Please design the fork that holds a double-ended servo by its two discs, 18 a year. Datum: the middle of the servo's axis, z along it.

The discs are 20 mm across, with outer faces at z = ±25.5 and four M3 threads each on a 14 mm circle, on the x and y axes. The idler disc slides on its peg, up to 0.5 mm inward, until it is screwed to the fork. The screw in the middle of the output disc has a 5.6 mm head and must stay in reach. A printed post stands at +x: its face is at x = 27, in a slot 20.6 mm wide with a ledge at z = -27.5 for the fork's lower arm. Four M3 screws come through it at y = ±5, z = ±15, and need threads on your side. The post has tie holes for the servo's lead at y = ±5, z = ±5.

The case turns ±90° inside the fork and stays within 14.5 mm of the axis on the post's side. Tilt loads each disc with up to 78 N along x. Servo torque peaks at 2 N m.

A U of 2 mm 5052 sheet, cut by laser and bent, reaches both discs in one piece. It is 20 mm wide for the post's slot, and its arms are 51 mm apart inside, the distance over the discs. The idler disc, pushed inward, gives the 0.5 mm of play that lets the fork on.

The web's inner face is at x = 25, well clear of the case. Four self-clinching M3 nuts in 4.2 mm holes give the threads, as 2 mm of soft sheet is too thin to tap. Tilt bends the web hardest at the holes. A disc's 78 N acts 11.5 mm beyond the nuts, so 0.9 N m bends a strip with 11.6 mm of metal left: about 116 MPa, where 5052-H32 yields near 190. The servo's 2 N m all enter by the output disc, and twist the web between that arm and its nuts: about 80 MPa of shear in 20 x 2 mm. With the tilt's 55 MPa just short of the holes, that is equivalent to some 149 MPa, the highest stress in the fork and still under the yield.

Each arm ends in a 10 mm radius round its disc. An 8 mm bore lets the centre screw's head through. Six 3.2 mm holes lie on the 14 mm circle, four of them over the disc's threads. Four 2.8 mm holes in the web match the post's, for the lead's tie.

The model, in FreeCAD:

```python
"""Horn bracket."""

import math

import FreeCAD as App
import Part
from FreeCAD import Vector

POST_ROWS, POST_SPARE_ROWS, POST_COLUMN = 15, 5, 5  # holes, from the middle of the bracket's web
SPARE_HOLE_D = 2.8
HORN_CIRCLE = 14
HORN_SPAN = 51
BRACKET_W, HORN_SHEET = 20, 2
HORN_WEB_X = 27  # outside of the horn bracket's web
BRACKET_BORE = 8
ARM_HOLE_ANGLES = (0, 45, 90, 180, 270, 315)
ARM_HOLE_D = 3.2
CLINCH_HOLE = 4.2
POST_HOLES = [(y, z) for y in (-POST_COLUMN, POST_COLUMN) for z in (-POST_ROWS, POST_ROWS)]
SPARE_HOLES = [(y, z) for z in (-POST_SPARE_ROWS, POST_SPARE_ROWS) for y in (-POST_COLUMN, POST_COLUMN)]  # the lower two take the lead's tie


def channel(web_x, span, reach, sheet, width):
    """A U of sheet seen along y: the web's outside at web_x, the arms span apart and ending at x = reach."""
    def block(end_x, height, radius):
        box = Part.makeBox(end_x - reach, width, height, Vector(reach, -width / 2, -height / 2))
        corners = [e for e in box.Edges
                   if abs(e.CenterOfMass.x - end_x) < 0.01 and abs(e.CenterOfMass.y) < 0.01]
        return box.makeFillet(radius, corners)

    return block(web_x, span + 2 * sheet, 2 * sheet).cut(block(web_x - sheet, span, sheet))


# The channel is longer and wider than the bracket; the outline trims it
bracket = channel(HORN_WEB_X, HORN_SPAN, -BRACKET_W, HORN_SHEET, 2 * BRACKET_W)

r = BRACKET_W / 2
z0 = -HORN_SPAN
round_end = Part.Arc(Vector(0, r, z0), Vector(-r, 0, z0), Vector(0, -r, z0)).toShape()
sides = Part.makePolygon([
    Vector(0, -r, z0),
    Vector(2 * HORN_WEB_X, -r, z0),
    Vector(2 * HORN_WEB_X, r, z0),
    Vector(0, r, z0),
])
outline = Part.Face(Part.Wire([round_end] + sides.Edges))
bracket = bracket.common(outline.extrude(Vector(0, 0, 2 * HORN_SPAN)))

holes = [Part.makeCylinder(BRACKET_BORE / 2, 2 * HORN_SPAN, Vector(0, 0, z0))]
for a in ARM_HOLE_ANGLES:
    x = HORN_CIRCLE / 2 * math.cos(math.radians(a))
    y = HORN_CIRCLE / 2 * math.sin(math.radians(a))
    holes.append(Part.makeCylinder(ARM_HOLE_D / 2, 2 * HORN_SPAN, Vector(x, y, z0)))
for diameter, places in ((CLINCH_HOLE, POST_HOLES), (SPARE_HOLE_D, SPARE_HOLES)):
    for y, z in places:
        start = Vector(HORN_WEB_X - 2 * HORN_SHEET, y, z)
        holes.append(Part.makeCylinder(diameter / 2, 3 * HORN_SHEET, start, Vector(1, 0, 0)))

result = bracket.cut(holes)
Part.show(result)
```
